Inside a robot's spring balancer, a rod pulls a piston against the springs. Distances run from the centre of the bearing in the eye at its outer end. The eye's neck face lies at 80 mm and has an M30 × 2 thread 34 mm long that starts 5 mm in; the piston's face lies at 556 mm, and its M30 × 2 hub ends at 610 mm. Between them the rod slides in two PTFE-lined bushes of 50 mm bore and a wiper, which touch it only from 97 to 430 mm. The pull swings between 25 and 54 kN at every robot cycle. Both threads are tightened to 400 Nm, the eye's last, when the rod is already inside the springs and a pin spanner holds the piston from behind. The outer end is hosed down; 1,000 a year.

A pulsating pull, a sliding surface and two tight threads set this part. I turn it from 42CrMo4 bright bar, then grind its body to 49.90 mm, since the bushes and the wiper need a smooth face. 0.03 mm of hard chrome, polished, brings it to 49.96 mm. Without the chrome the hosed length would rust and wear the bushes, and grease cannot make up for that, as the wiper scrapes it off at every stroke. The threads and shoulders are masked in the bath: chrome would spoil the threads' fit, and its fine cracks would weaken them under the pulsating pull.

The body is 49.96 mm in diameter, a sliding fit in the bushes, and 476 mm long between its shoulders. The shoulders bear on eye and piston, so the threads can be preloaded. 400 Nm on M30 gives roughly 400 / (0.2 × 0.03) = 67 kN, more than the 54 kN pull, so the joints stay closed. At the thread's 621 mm² the pull alone is 87 MPa.

The studs are 35 mm long at the eye and 54 mm at the piston. To hold the rod while the piston is tightened, two flats 41 mm apart and 26 mm long are milled near the piston. They end at 511 mm, 81 mm short of where the bushes run.

The model, in CadQuery:

```python
"""Balancer rod. The centre of the eye's bearing is the origin, and the piston lies toward -z: 556 mm from the eye is z = -556."""

import cadquery as cq

PLAY = 0.04  # of the rod in its bushes, taken off its diameter
ROD_D = 50  # less PLAY, it is the finished size over 0.03 of hard chrome
ROD_THREAD = 30
PISTON_FROM_EYE = 580
EYE_NECK = 80
SPRINGS = {"Outer spring": (30, 310, 5, "right"), "Middle spring": (24, 242, 6.75, "left"), "Inner spring": (19, 186, 9, "right")}  # wire, outside, active coils, hand
SPRING_STEP = 8

ROD_END = len(SPRINGS) * SPRING_STEP - PISTON_FROM_EYE
PISTON_HUB = 54
EYE_STUD = 35

# threaded studs, in one length from end to end
studs = (
    cq.Workplane("XY", origin=(0, 0, ROD_END - PISTON_HUB))
    .circle(ROD_THREAD / 2)
    .extrude(EYE_STUD - EYE_NECK - ROD_END + PISTON_HUB)
    .edges("%CIRCLE")
    .chamfer(1.5)
)

# rod between the piston and the eye
rod = (
    cq.Workplane("XY", origin=(0, 0, ROD_END))
    .circle((ROD_D - PLAY) / 2)
    .extrude(-EYE_NECK - ROD_END)
    .faces("<Z").edges().chamfer(1)
    .faces(">Z").edges().chamfer(2)
)

# spanner flats, 41 across
flat_height = 5.5
flat_x = 20.5 + flat_height / 2
flats = (
    cq.Workplane("XY", origin=(0, 0, ROD_END + 32))
    .pushPoints([(flat_x, 0), (-flat_x, 0)])
    .box(flat_height, 56, 26)
)

result = rod.union(studs).cut(flats)
```
